This is the lower plate of a spraying drone's tail, and 400 are needed a year. From the drone's midline and centre, y rearward, it takes 8.97 mm pegs from the rails at (±177; 129, 172, 212) and from the arm forks at (±196.7, 267.6) and (±157.3, 289.9), which push sideways with up to 1.6 and 3.7 kN each and enter it by 3.9 mm. Plain M6 bolts pass at (±169.4, 296.9), (±105 and ±145, 135) and (±65 and ±105, 313); M3 screws hold a circuit tray on top at (±96; 345, 399), and a driver must reach cover screws above at (±115, 334) and (±124, 409). A 244 x 140 mm battery passes through, centred at y 222; the fork heads' faces run from (±209.1, 266.1) to (±182.1, 312.9), and a cover's inside lies at x ±138.5 and y 421.5. It meets spray and rinsing.

The pegs decide the thickness. A peg bears on about 3.6 mm after its lead-in, so 3.7 kN gives 3,700 / (9 x 3.6) = 114 MPa. A 4 mm plate of 6061-T6 carries that with room and needs no bend or boss.

The outline and the battery's window are laser cut. A laser-cut hole is too rough to locate a peg, so the ten peg holes are reamed to 9 mm. The other ten bolts get 6.6 mm clearance and don't fight the pegs for position. The tray's four holes are tapped M3, about eight threads in this thickness, so no nuts are needed below. Four 10 mm holes let the driver through.

The window is 247 x 143 mm, 1.5 mm clear of the battery all round, with 4 mm corners. The outer edge slants along the fork heads and steps in to x ±134 under the cover. Edges get a 0.4 mm chamfer, then the plate is anodised.

The part in CadQuery (millimetres):

```python
"""Tail floor."""

import math
import cadquery as cq

ROTOR_X, ROTOR_Y = 855.5, 670.5
ARM_SWEEP, ARM_L = 30, 740  # angle off the x axis; joint face to rotor axis
SIDES = (-1, 1)
CLEAR = {3: 3.4, 4: 4.5, 5: 5.5, 6: 6.6}  # clearance holes
TUBE_W = 30
PLATE_T = 4
EDGE_BREAK = 0.4  # on the outline and the window
RAIL_X, RAIL_END = 177, 226
RAIL_OUT = RAIL_X + TUBE_W / 2
MID_BEAM_Y, TAIL_BEAM_Y = 135, 313
END_BEAM_BOLTS, MID_BEAM_BOLTS = (-105, -65, 65, 105), (-145, -105, 105, 145)
RAIL_BOLTS = (129, 172, 212)
CRUSH_HOLE = 9
PLATE_R, PLATE_WINDOW_R = 3, 4
BAY_W, BAY_L, BAY_Y = 247, 143, 222  # battery opening
TAIL_PLATE_X, TAIL_PLATE_STEP, TAIL_PLATE_END = 134, 322, 418
ACCESS_D = 10  # driver holes under the covers' screws
JOINT_W = 54
FORK_HEAD = 22
FORK_BOLTS = ((-32, 19.5), (-41, -19.5), (-55, -19.5))
FORK_SLEEVES = FORK_BOLTS[::2]  # the outer two bolts pass shear sleeves
TAIL_BOSSES = ((115, 334), (124, 409))
POWER_BOARD_Y = 372
POWER_BOARD_HOLES = ((-96, -27), (-96, 27), (96, -27), (96, 27))


def both_sides(points):
    return [(side * x, y) for side in SIDES for x, y in points]


def whole(half):
    """A symmetric outline from its right half."""
    return [*half, *((-x, y) for x, y in reversed(half))]


def plan(x, y):
    """A point of the rear right fork's foot, seen from above."""
    c, s = math.cos(math.radians(ARM_SWEEP)), math.sin(math.radians(ARM_SWEEP))
    along = x - ARM_L
    return round(ROTOR_X + along * c + y * s, 2), round(ROTOR_Y + along * s - y * c, 2)  # y toward the pin


BEAM_BOLTS = [(x, MID_BEAM_Y) for x in MID_BEAM_BOLTS] + [(x, TAIL_BEAM_Y) for x in END_BEAM_BOLTS]
FITTED_BOLTS = both_sides([(RAIL_X, y) for y in RAIL_BOLTS] + [plan(*at) for at in FORK_SLEEVES])  # in shear sleeves
PLAIN_BOLTS = BEAM_BOLTS + both_sides([plan(*at) for at in FORK_BOLTS if at not in FORK_SLEEVES])
POWER_BOARD_POSTS = [(x, POWER_BOARD_Y + y) for x, y in POWER_BOARD_HOLES]

# The plates' edge round a fork.
CORNER_EDGE = [(RAIL_OUT, RAIL_END + 10), plan(-FORK_HEAD - 0.3, JOINT_W / 2), plan(-FORK_HEAD - 0.3, -JOINT_W / 2)]
TAIL_PLATE = [(RAIL_OUT, MID_BEAM_Y - TUBE_W / 2), *CORNER_EDGE, (TAIL_PLATE_X + 20, TAIL_PLATE_STEP), (TAIL_PLATE_X, TAIL_PLATE_STEP), (TAIL_PLATE_X, TAIL_PLATE_END)]

holes = {CRUSH_HOLE: FITTED_BOLTS, CLEAR[6]: PLAIN_BOLTS, ACCESS_D: both_sides(TAIL_BOSSES), 3: POWER_BOARD_POSTS}

window = (
    cq.Workplane("XY")
    .center(0, BAY_Y)
    .rect(BAY_W, BAY_L)
    .extrude(PLATE_T)
    .edges("|Z")
    .fillet(PLATE_WINDOW_R)
)

plate = (
    cq.Workplane("XY")
    .polyline(whole(TAIL_PLATE))
    .close()
    .extrude(PLATE_T)
    .edges("|Z")
    .fillet(PLATE_R)
    .cut(window)
    .faces("|Z")
    .edges()
    .chamfer(EDGE_BREAK)
)
for d, places in holes.items():
    plate = plate.faces(">Z").workplane(origin=(0, 0, 0)).pushPoints(places).hole(d)

result = plate
```
